On the undriven side of a tilting antenna bracket, one arm turns on a ball bearing. Origin: tilt axis, in the plane of the servo pivot's end face; x runs away from the antenna, heights outward; mm.

- Bearing: 6 x 12 x 4, its inner ring clamped against the pivot's end, from height 0 to 4. It must not be able to move inward.
- The servo's pivot, 8.2 diameter, comes up to height 0 from inside and stands still.
- A fixed plate round the servo ends at height -2.5.
- Cross plate: 21 wide, its edge at height 0 and its front at x = -32.5. M3 threads at x = -29.2, y = ±7.2, 7.6 deep, for M3 x 8 cap screws.
- Load: 5 N radial; the torque is taken on the other side.
- Use: outdoors. Quantity: 400 a year.

The bearing is 4 mm wide and so is the arm, which leaves no metal for a shoulder. I add a boss on the inner face, 19 mm across and 1.5 high. It holds a lip with a 10.6 mm hole: that catches 0.7 mm of the outer ring and clears the 8.2 mm pivot. The boss still passes the fixed plate by 1 mm.

The seat is 11.99 mm, a light press for the outer ring, and is milled from the outer face together with the outline. The inner face with its boss follows in a second set-up. The material is 6061, anodised.

The arm is 21 mm wide to match the cross plate, with a round end about the axis. Two 2.6 mm counterbores seat the cap screws. With only 5 N to carry, it can lose some metal to two blind slots 2.8 mm deep. A countersunk hole lies between the slots.

The part in CadQuery (millimetres):

```python
"""Idler arm."""

import cadquery as cq

IDLER_SEAT = 11.99
ARM_T = 4
ARM_W = 21
ARM_L = 32.5
ARM_END_CHAMFER = 1.2
ARM_SCREWS, ARM_SCREW_BORE, ARM_SCREW_SINK = [(-29.2, s * 7.2) for s in (-1, 1)], 5.8, 2.6
ARM_SLOTS, ARM_SLOT_L, ARM_SLOT_W, ARM_SLOT_DEPTH, ARM_SLOT_FILLET = [(-17.2, s * 6.8) for s in (-1, 1)], 15.6, 5.2, 2.8, 1
ARM_HOLE_X, SUNK_HOLE_D, SUNK_D = -22.5, 3.2, 6
IDLER_W = 4
IDLER_BOSS_D = 19
IDLER_BOSS_T = 1.5
IDLER_LIP_D = 10.6
CLEAR = {2: 2.2, 2.5: 2.7, 3: 3.3}

# the inner face lies on z = 0, the boss below it
outline = (
    cq.Workplane("XY")
    .moveTo(0, ARM_W / 2)
    .lineTo(-ARM_L, ARM_W / 2)
    .lineTo(-ARM_L, -ARM_W / 2)
    .lineTo(0, -ARM_W / 2)
    .threePointArc((ARM_W / 2, 0), (0, ARM_W / 2))
    .close()
)
boss = cq.Workplane("XY").circle(IDLER_BOSS_D / 2).extrude(-IDLER_BOSS_T)

slots = (
    cq.Workplane("XY", origin=(0, 0, ARM_T - ARM_SLOT_DEPTH))
    .pushPoints(ARM_SLOTS)
    .slot2D(ARM_SLOT_L, ARM_SLOT_W)
    .extrude(ARM_SLOT_DEPTH)
    .faces("<Z")
    .edges()
    .fillet(ARM_SLOT_FILLET)
)

end_chamfer = (
    cq.Workplane("XZ")
    .polyline([(-ARM_L, ARM_T - ARM_END_CHAMFER), (-ARM_L + ARM_END_CHAMFER, ARM_T), (-ARM_L, ARM_T)])
    .close()
    .extrude(ARM_W / 2 + 1, both=True)
)

# bearing seat, then one chamfer for the outline, the slots and the seat
arm = (
    outline.extrude(ARM_T)
    .union(boss)
    .cut(slots)
    .faces(">Z")
    .workplane(origin=(0, 0, 0))
    .cboreHole(IDLER_LIP_D, IDLER_SEAT, IDLER_W)
    .faces(">Z")
    .edges("not <X")
    .chamfer(0.3)
    .cut(end_chamfer)
)

result = (
    arm.faces(">Z")
    .workplane(origin=(0, 0, 0))
    .pushPoints(ARM_SCREWS)
    .cboreHole(CLEAR[3], ARM_SCREW_BORE, ARM_SCREW_SINK)
    .faces(">Z")
    .workplane(origin=(0, 0, 0))
    .pushPoints([(ARM_HOLE_X, 0)])
    .cskHole(SUNK_HOLE_D, SUNK_D, 90)
)
```
